This part is the end wall of a bookcase plinth. It carries half of the loaded stack, about 735 N, and shows its outer face, which must match dark polished furniture.

Measure from its lower rear corner and its outer face. A deck sits on top at 127 mm. Two dowels, 8 mm in diameter, locate the deck and the case above; they stand 85 and 229 mm from the rear, 7.5 mm in from the outer face, and reach 18 mm down into this part. Two cross rails, 15 mm thick and as high as the plinth, are centred 18 and 180 mm from the rear. Their ends stop 10 mm short of the outer face. The front board has a rebate for an edge 15 mm thick, with its floor 366.5 mm from the rear.

We need 600 a year, in equal numbers of left and right.

At 735 N on an edge of 366.5 x 15 mm the stress is only 0.13 N/mm², so the joints decide this part. It is mahogany-faced plywood, 127 x 366.5 x 15 mm, cut on a CNC router and varnished.

Two grooves, 15 mm wide and 5 mm deep, run the full height of the inner face for the rails. They take a third of the thickness and leave 10 mm behind the rail ends.

The dowel holes are 8 mm in diameter and 19 mm deep, which leaves 1 mm below each dowel for glue. They are drilled in both the top and the bottom edge. Only the top ones are used, but the same piece can then be turned over to serve either hand, so there is one part to make and stock.

The part in CadQuery (millimetres):

```python
"""Plinth side.

It lies with its inner face up: x runs along its height, with 0 at mid-height,
y runs forward from its rear edge, and z runs inward from its outer face.
"""

import cadquery as cq

PLINTH_H = 127
DEEP_D, UPPER_D = 374, 316
POST_R = 10
POST_PROUD = 8
SIDE_T = 15
HOUSING = 5
LAP = SIDE_T / 2
PEG_D = 8
PEG_IN = 18
PEG_END = 85
JOINT = POST_R - POST_PROUD  # the dowels stand equally far from both ends of a depth of UPPER_D - JOINT
PEG_Y = (PEG_END, UPPER_D - JOINT - PEG_END)
PLINTH_FACE = 5
PLINTH_T, PLINTH_RAIL_Y = 20, (18, 180)
PLINTH_D = DEEP_D + PLINTH_FACE - PLINTH_T + LAP
HANDS = (-1, 1)


def plinth_side_holes():
    """In both edges, so that one side serves both hands."""
    left, right = (
        cq.Workplane("YZ", origin=(s * PLINTH_H / 2, 0, SIDE_T / 2))
        .pushPoints([(y, 0) for y in PEG_Y])
        .circle(PEG_D / 2)
        .extrude(-s * (PEG_IN + 1))
        for s in HANDS
    )
    return left.union(right)


housings = (
    cq.Workplane("XY", origin=(0, 0, SIDE_T))
    .pushPoints([(0, y) for y in PLINTH_RAIL_Y])
    .rect(PLINTH_H, SIDE_T)
    .extrude(-HOUSING)
)

side = (
    cq.Workplane("XY")
    .box(PLINTH_H, PLINTH_D, SIDE_T, centered=(True, False, False))
    .cut(housings)
    .cut(plinth_side_holes())
)

result = side
```
